Give the floor of a cooled sample well more surface to chill the air that passes over it. Four equal packs share about 19 W and 4 L/s.

Take the well's axis and the floor's upper face as datum, with y outward through the pack's middle.
- The floor is flat aluminium out to 138 mm radius.
- Air comes down within 33 mm of the axis and must leave outward.
- A plate turns 9 mm above the floor, with pegs that reach 0.5 mm lower.
- The other three packs stand at 90° steps round the axis.
- Screw heads of 8 mm lie at (±36, ±120) and (±104, 85).
- The floor's drain, an 8 mm countersink at (85, −100), must stay open.

The air is damp and the floor is near 0 °C, so water will condense and has to run off. The floor may not be pierced. Quantity: 4,000 a year.

The floor alone offers too little surface, and it can't be drilled. So each pack is thin aluminium strip, folded into a row of fins and bonded down with thermal adhesive. Folding needs no mould and gives far thinner walls than milling. Anodising protects it from the damp.

The pack has 48 walls of 0.3 mm at 3 mm pitch, 7 mm high and 40 mm deep. They offer 48 × 2 × 40 × 7 = 26,900 mm², against 5,650 mm² of bare floor beneath. Its channels run outward, the way that the air goes, and are open at both ends for surplus water to leave.

Not all of it will. The floor is level, and between walls 2.7 mm apart surface tension can hold water up to 2 × 0.075 / (1000 × 9.81 × 0.0027) = 0.0057 m, or 5.7 mm, deep if it wets them fully. That would leave the air little more than the gap under the plate, so a set of packs must be run wet, and still pass enough air, before this pitch is settled.

At 141 mm wide, and standing 72 to 112 mm from the axis, four packs close into a square without touching. The far corners reach 132 mm radius, still on the flat floor, and the outer edge clears the screw heads at y = ±120 by 4 mm. The other two heads and the drain lie in the open corners between packs, 85 − 4 − 70.65 = 10 mm from the nearest one, so the drain stays open.

The height leaves 2 mm under the turning plate and 1.5 mm under its pegs. Some air slips through there, which I accept for safe running.

The model, in CadQuery:

```python
"""Fin pack. Folded strip, bonded to the well's floor with thermal adhesive; the air runs along y.
Drawn from the middle of its first wall and from its inner edge, which stand at x = -70.5 and y = 72 from the well's axis"""

import cadquery as cq

PACK_L = 40
PACK_H = 7
PACK_T = 0.3
PACK_PITCH = 3
PACK_WALLS = 48

profile = (
    cq.Sketch()
    .push([(k * PACK_PITCH, PACK_H / 2) for k in range(PACK_WALLS)])
    .rect(PACK_T, PACK_H)
    .reset()
    .push([((k + 0.5) * PACK_PITCH, PACK_T / 2 if k % 2 else PACK_H - PACK_T / 2) for k in range(PACK_WALLS - 1)])
    .rect(PACK_PITCH, PACK_T)
    .reset()
    .clean()
)

result = cq.Workplane("XZ").placeSketch(profile).extrude(-PACK_L)
```
